A drawer body that holds a floor robot's dust above its mop water. At least 300 ml and 220 ml; both levels should show.

- Datum: robot centre on the floor; tail +y, left +x; mm.
- Bay: |x| under 64.2, y over 19 (over 19.3 below z = 28, over 12 round the hinge pins), z = 12 to 60.8.
- Front face: dirt inlet 50 by 16 at x = 0, z = 42; 7 wide water valve at x = -56, z = 20.
- Rear face, at y = 148: emptying port 35 by 18 at x = -24, z = 42. A curved tail piece is welded on; its two latch guides measure 19.5 over their outer faces, about x = 24.
- Rubber flaps hang on studs in 2.5 holes: ±15 aside and 13.1 above the inlet's middle, ±10 and 13.3 at the port.
- Left side: air outlet, y = 54 to 98, above z = 50.
- Lid: gasket face z = 57.6; 2 mm hinge pins at y = 15.5, z = 57.6, |x| = 47 to 53, in lid knuckles that end at 49.8; 6 mm magnet at (6, 152.4). Its filter housing hangs in the dust room and takes 53 ml.
- Tank floor welded on at z = 13.7. Filler plug: 13 hole at (51, 135).
- Suction 6.5 kPa from the robot's fan, and up to 20 kPa from the tower that empties the dust room, should inlet and filter be clogged. 100,000 a year.

Two rooms back to back suit one moulding, with one half of the mould forming the dust room from above and the other the tank from below. Clear ABS shows both levels and welds to the tank's floor and the tail piece.

The body is 128 by 129 mm, with walls of 1.9 mm round the dust room and 1.6 to 2 mm round the tank. The dividing floor at z = 32 gives about 345 ml above, after the filter housing and filler shaft, and about 250 ml below.

That floor is 2.2 mm thick, from z = 32 down to 29.8. The fan's suction above it bends it with at most 0.31 × 0.0065 × 125² / 2.2² = 6.5 MPa, and the tower's, with inlet and filter clogged, with up to 0.31 × 0.020 × 125² / 2.2² = 20 MPa. Clear ABS yields at some 40 MPa, so half of it is in reserve. A floor of 1.6 mm would reach 38 MPa and have next to none.

The filler shaft passes up through a corner of the dust room, so the tank is filled from the top. In the front corner a hood surrounds the valve and lets water in only near the tank's floor, so the pump draws the tank low.

Slides draw the windows, the stud holes and the hinge holes. The air outlet is a notch open to the top, with leaning sides on which the mould can shut. Fillets of 0.9 mm round the dust room's floor.

The part in FreeCAD (millimetres):

```python
"""Bin."""

import math

import FreeCAD as App
import Part
from FreeCAD import Vector

DRAFT = 0.6  # degrees, on moulded walls
SHUT_OFF = 3.5  # degrees, on edges along which cavity and core shut on each other
WALL = 2
COVE = 0.9  # in the inside corners between walls: half their thickness
PIN_SEAT = 1.98


def polar(r, degrees, centre=(0, 0)):
    return (centre[0] + r * math.cos(math.radians(degrees)), centre[1] + r * math.sin(math.radians(degrees)))


def bearing_of(a, b):
    return math.degrees(math.atan2(b[1] - a[1], b[0] - a[0]))


def paired(*points):
    """The points and their mirror images across the centre line."""
    return [(side * x, y) for x, y in points for side in (1, -1)]


def rect(x0, x1, y0, y1, r):
    """The corner circles (centre, radius) of a rounded rectangle, anticlockwise."""
    return [((x0 + r, y0 + r), r), ((x1 - r, y0 + r), r), ((x1 - r, y1 - r), r), ((x0 + r, y1 - r), r)]


def hull(circles, z, less=0):
    """The outline of a belt round circles (centre, radius), given anticlockwise.

    It passes inside a circle of negative radius. The whole outline shrinks by less.
    """
    circles = [(centre, r - less) for centre, r in circles]
    following = circles[1:] + circles[:1]
    normals = [bearing_of(a, b) - math.degrees(math.acos((ra - rb) / math.dist(a, b))) for (a, ra), (b, rb) in zip(circles, following)]
    edges = []
    for k, ((a, ra), (b, rb)) in enumerate(zip(circles, following)):
        turn = (normals[k] - normals[k - 1]) % 360 - (360 if ra < 0 else 0)
        start, middle, end = [Vector(*polar(ra, normals[k - 1] + t * turn, a), z) for t in (0, 0.5, 1)]
        edges.append(Part.Arc(start, middle, end).toShape())
        edges.append(Part.LineSegment(end, Vector(*polar(rb, normals[k], b), z)).toShape())
    return Part.Wire(edges)


FLAT = App.Placement()
FRONT = App.Placement(Vector(0, 0, 0), App.Rotation(Vector(1, 0, 0), 90))  # sketch in x and z; its height runs toward -y


def inset(start, end, draft):
    return abs(end - start) * math.tan(math.radians(draft))


def drafted(circles, start, end, draft=DRAFT, on=FLAT):
    """The belt round the circles, extruded from one height to another and narrowing on the way."""
    wires = [hull(circles, start), hull(circles, end, inset(start, end, draft))]
    return Part.makeLoft(wires, True, True).transformed(on.toMatrix())


def drafted_disc(d, centre, start, end, draft=DRAFT, on=FLAT):
    direction = Vector(0, 0, 1 if end > start else -1)
    cone = Part.makeCone(d / 2, d / 2 - inset(start, end, draft), abs(end - start), Vector(*centre, start), direction)
    return cone.transformed(on.toMatrix())


def drafted_block(x0, x1, y0, y1, start, end, draft=DRAFT):
    """The same with sharp corners."""
    wires = []
    for z, less in ((start, 0), (end, inset(start, end, draft))):
        corners = [(x0 + less, y0 + less), (x1 - less, y0 + less), (x1 - less, y1 - less), (x0 + less, y1 - less)]
        wires.append(Part.makePolygon([Vector(x, y, z) for x, y in corners + corners[:1]]))
    return Part.makeLoft(wires, True, True)


def edges_on(shape, height):
    """The shape's edges that lie at that height."""
    return [
        edge
        for edge in shape.Edges
        if abs(edge.CenterOfMass.z - height) < 0.001 and all(abs(v.Z - height) < 0.001 for v in edge.Vertexes)
    ]


def dished(circles, start, end, r=COVE):
    """A drafted body whose end has rounded edges."""
    body = drafted(circles, start, end)
    return body.makeFillet(r, edges_on(body, end))


UNDER = 10
PAN = UNDER + WALL
MOUTH_W = 50
MOUTH_H = 16
VALVE = (-56, 20)
BIN_X = 64
BIN_Y = (19, 148)
TANK_LOW = PAN + 1.7
BIN_FLOOR = 32
FLOOR_T = 2.2  # between dust and water: it bears the tower's 20 kPa
BIN_LID_Z = 58.6
HINGE, HINGE_X, BIN_MAGNET = (15.5, 57.6), 50, (6, 152.4)
BIN_LEDGE = HINGE[1]  # the lid's gasket lies on it
PORT_X = -24
PORT_Z = 42
PORT_W = 35
PORT_H = 18
INLET_STUDS, PORT_STUDS = paired((15, 13.1)), paired((10, 13.3))  # from the middle of their windows
FILTER_Y = (54, 98)
FILLER = (51, 135)
LATCH_X = 24
LATCH_W = 16


def at(origin, points):
    return [(origin[0] + x, origin[1] + y) for x, y in points]


def centred(width, height, centre, r):
    return rect(centre[0] - width / 2, centre[0] + width / 2, centre[1] - height / 2, centre[1] + height / 2, r)


OUTLET_H = 7
OUTLET_Z = BIN_LID_Z - OUTLET_H / 2 - 0.2


def bin_outline(less=0):
    return rect(-BIN_X + less, BIN_X - less, BIN_Y[0] + less, BIN_Y[1] - less, 6 - less)


def filler_outline(more=0):
    return rect(FILLER[0] - 9 - more, BIN_X - 2.3 + more / 2, FILLER[1] - 9 - more, BIN_Y[1] - 2.3 + more / 2, 3.7 + more / 2)


def bin_front_pins():
    start, end = -BIN_Y[0] + 0.5, -BIN_Y[0] - 3.2
    pins = [drafted(centred(MOUTH_W, MOUTH_H, (0, PORT_Z), 3), start, end, on=FRONT)]
    pins += [drafted_disc(2.5, stud, start, end, on=FRONT) for stud in at((0, PORT_Z), INLET_STUDS)]
    pins.append(drafted_disc(7, VALVE, start, end, on=FRONT))
    pins.append(drafted_disc(9.4, VALVE, start, -BIN_Y[0] - 1, on=FRONT))
    return pins


def bin_rear_pins():
    start, end = -BIN_Y[1] - 0.5, -BIN_Y[1] + 3.2
    pins = [drafted(centred(PORT_W, PORT_H, (PORT_X, PORT_Z), 3), start, end, on=FRONT)]
    pins += [drafted_disc(2.5, stud, start, end, on=FRONT) for stud in at((PORT_X, PORT_Z), PORT_STUDS)]
    return pins


def bin_pin_hole(side):
    return Part.makeCylinder(PIN_SEAT / 2, 5, Vector(side * (HINGE_X - 1), *HINGE), Vector(side, 0, 0))


def filter_notch():
    return drafted_block(BIN_X - 4, BIN_X + 2, FILTER_Y[0] + 0.4, FILTER_Y[1] - 0.4, BIN_LEDGE, OUTLET_Z - OUTLET_H / 2 - 1.7, SHUT_OFF)


def magnet_tab():
    return [(BIN_MAGNET, 4.3), ((BIN_MAGNET[0], BIN_Y[1]), 4.3)]


def tank_rooms():
    """Under the valve's hood, and round it."""
    left, front, x, y, r = 2.1 - BIN_X, BIN_Y[0] + 2.1, VALVE[0] + 5, 27, 1.2
    under = [((left + 3.9, front + 3.9), 3.9), ((x, front + r), r), ((x, y), r), ((left + r, y), r)]
    around = [((x + 2.3 + r, front + r), r), *bin_outline(2.1)[1:], ((left + r, y + 2.3 + r), r), ((x, y), -2.3)]
    return under, around


def hinge_lug(side):
    """A knuckle and its root on the front wall, outlined in y and z and run along x."""
    x, r = side * HINGE_X, 2.7
    bottom, middle, end = [Vector(x, *polar(r, degrees, HINGE)) for degrees in (270, 135, 0)]
    root = [end, Vector(x, BIN_Y[0] + 1, BIN_LEDGE), Vector(x, BIN_Y[0] + 1, HINGE[1] - r), bottom]
    edges = [Part.Arc(bottom, middle, end).toShape()]
    edges += [Part.LineSegment(a, b).toShape() for a, b in zip(root, root[1:])]
    return Part.Face(Part.Wire(edges)).extrude(Vector(side * 3, 0, 0))


part = drafted(bin_outline(), BIN_LEDGE, TANK_LOW)
part = part.fuse(drafted(magnet_tab(), BIN_LEDGE, BIN_LEDGE - 3.4)).removeSplitter()
part = part.cut(drafted(bin_outline(1.9), BIN_LEDGE, BIN_FLOOR))
part = part.fuse(drafted(filler_outline(1.8), BIN_FLOOR, BIN_LEDGE)).removeSplitter()
part = part.makeFillet(COVE, edges_on(part, BIN_FLOOR))

# two tongues on the rear wall locate the tail piece by its latch guides
for way in (1, -1):
    x = LATCH_X + way * (LATCH_W / 2 + 2.45)
    part = part.fuse(drafted_block(x - 0.65, x + 0.65, BIN_Y[1] - 1, BIN_Y[1] + 1, BIN_LEDGE, BIN_LEDGE - 10))
part = part.removeSplitter()

# the tank; a hood round the valve draws the water from its floor
for room in tank_rooms():
    part = part.cut(dished(room, TANK_LOW, BIN_FLOOR - FLOOR_T))
# the hood's wall ends 1.6 above the tank's lower rim
gap = drafted(bin_outline(2.1), TANK_LOW, TANK_LOW + 1.6)
gap = gap.common(Part.makeBox(24, 22, 10, Vector(-70, 10, TANK_LOW - 5)))
gap = gap.cut(Part.makeBox(15, 16, 10, Vector(-70, 10, TANK_LOW - 5)))
part = part.cut(gap).removeSplitter()

part = part.cut(dished(filler_outline(), BIN_FLOOR - 3, BIN_LEDGE - 1.8))
for d, centre in ((13, FILLER), (6.1, BIN_MAGNET)):
    part = part.cut(Part.makeCylinder(d / 2, 2, Vector(*centre, BIN_LEDGE - 2)))
for side in (1, -1):
    part = part.fuse(hinge_lug(side))
part = part.removeSplitter()
for tool in [filter_notch(), bin_pin_hole(1), bin_pin_hole(-1), *bin_front_pins(), *bin_rear_pins()]:
    part = part.cut(tool)

result = part
Part.show(result)
```
